The sail of a flapping wing, beating 24 times a second. Four in a craft, forty a year.

Datum: where the leading edge's axis meets the pivot's; x out along the leading edge, y up the pivot, mm.

- Leading edge: 1.0 tube, to x 97. The sail is glued to it.
- Root spar: 0.7 rod down the pivot's axis. Tape will close over the sail's root edge, sticking to it out to x 3.
- Ribs, glued on: from (48, −1.2) to (43, −55), and from (48.3, −1.5) to (96.5, −27.5).

The ribs must swing 45° either way about the leading edge, and the sail itself is to stop them there. The corner pull is then about 0.07 N.

The drive reaches out to x 19 down to y −11.5, and to x 10.5 down to y −14.2. The sail must miss it. Everything hung on the wing costs power, so it must weigh next to nothing.

The film is 12 µm PET, laser-cut, which needs no tool for forty a year. Its outline follows the ribs: 55 mm deep from the root to x 43, then tapering to 27.5 mm at the tip.

The stop at 45° comes from its width. With the inner rib swung over, its foot is √(43² + 16² + 39²) = 60 mm from the root spar's, against 43 mm when flat. So the film is cut 18° wider, which adds 17 mm at the foot. That slack is laid as one flat, unglued tuck just outside the tape, and the air draws it open.

A flap along the top is rolled 270° round the leading edge, so the film's pull shears the glue and doesn't peel it. It starts at x 23.5. Inboard of that a notch up to 16 mm deep clears the drive. The root edge ends 0.5 mm from the spar's axis, inside the tape.

The part in FreeCAD (millimetres):

```python
"""Wing film. Lies in XY. A sleeve is glued round the leading edge (along X); the root edge (along Y) ends inside the hem."""

import FreeCAD as App
import Part
from FreeCAD import Vector
from math import radians, tan

ROD_D = 1.0
WING_L, ROOT_CHORD, TIP_CHORD = 97, 55, 27.5
RIB_FOOT = 43
NOTCH_DEPTH, NOTCH = 16, [(21.5, -13), (23.5, -9), (23.5, 0)]
SLACK = 18  # the film is cut 18 degrees wider than its spars stand: it comes taut between root spar and chord rib when the ribs have swung 45 either way
FILM_T, FILM_WRAP = 0.012, 270
FILM_R = ROD_D / 2 + 0.02
SPAR_AXES = FILM_T + FILM_R  # over the film's underside
HEM_EDGE = 0.5
HEM_W = 3.0
TUCK_X = HEM_W + 0.5
TUCK_R = 0.03  # to the film's middle
TUCK_FOLDS = [[(TUCK_X + drop * tan(radians(turn)), -drop) for drop in (NOTCH_DEPTH, ROOT_CHORD)] for turn in (0, SLACK / 2)]
FILM_ROOT = [(HEM_EDGE, -NOTCH_DEPTH), (HEM_EDGE, -ROOT_CHORD)]
FILM_PANELS = [[*TUCK_FOLDS[0], (RIB_FOOT, -ROOT_CHORD), (WING_L, -TIP_CHORD), (WING_L, 0), *NOTCH[::-1]], [*TUCK_FOLDS[0], *TUCK_FOLDS[1][::-1]], [*FILM_ROOT, *TUCK_FOLDS[1][::-1]]]


def face(points):
    return Part.Face(Part.makePolygon([Vector(*p) for p in [*points, points[0]]]))


def edge_face(start, end, low):
    """The film's upright edge between two points of its outline."""
    return face([(*start, low), (*end, low), (*end, low + FILM_T), (*start, low + FILM_T)])


parts = []
for layer, panel in enumerate(FILM_PANELS):
    low = 2 * layer * TUCK_R
    parts.append(face([(x, y, low) for x, y in panel]).extrude(Vector(0, 0, FILM_T)))

leading_edge = edge_face(NOTCH[-1], (WING_L, 0), 0)
parts.append(leading_edge.revolve(Vector(0, 0, SPAR_AXES), Vector(1, 0, 0), FILM_WRAP))

for layer, (top, foot) in enumerate(TUCK_FOLDS):
    low = 2 * layer * TUCK_R
    edge = edge_face(top, foot, low)
    direction = (Vector(*top, 0) - Vector(*foot, 0)) * (-1) ** layer
    parts.append(edge.revolve(Vector(*top, low + FILM_T / 2 + TUCK_R), direction, 180))

film = parts[0].multiFuse(parts[1:]).removeSplitter()

result = film
Part.show(result)
```
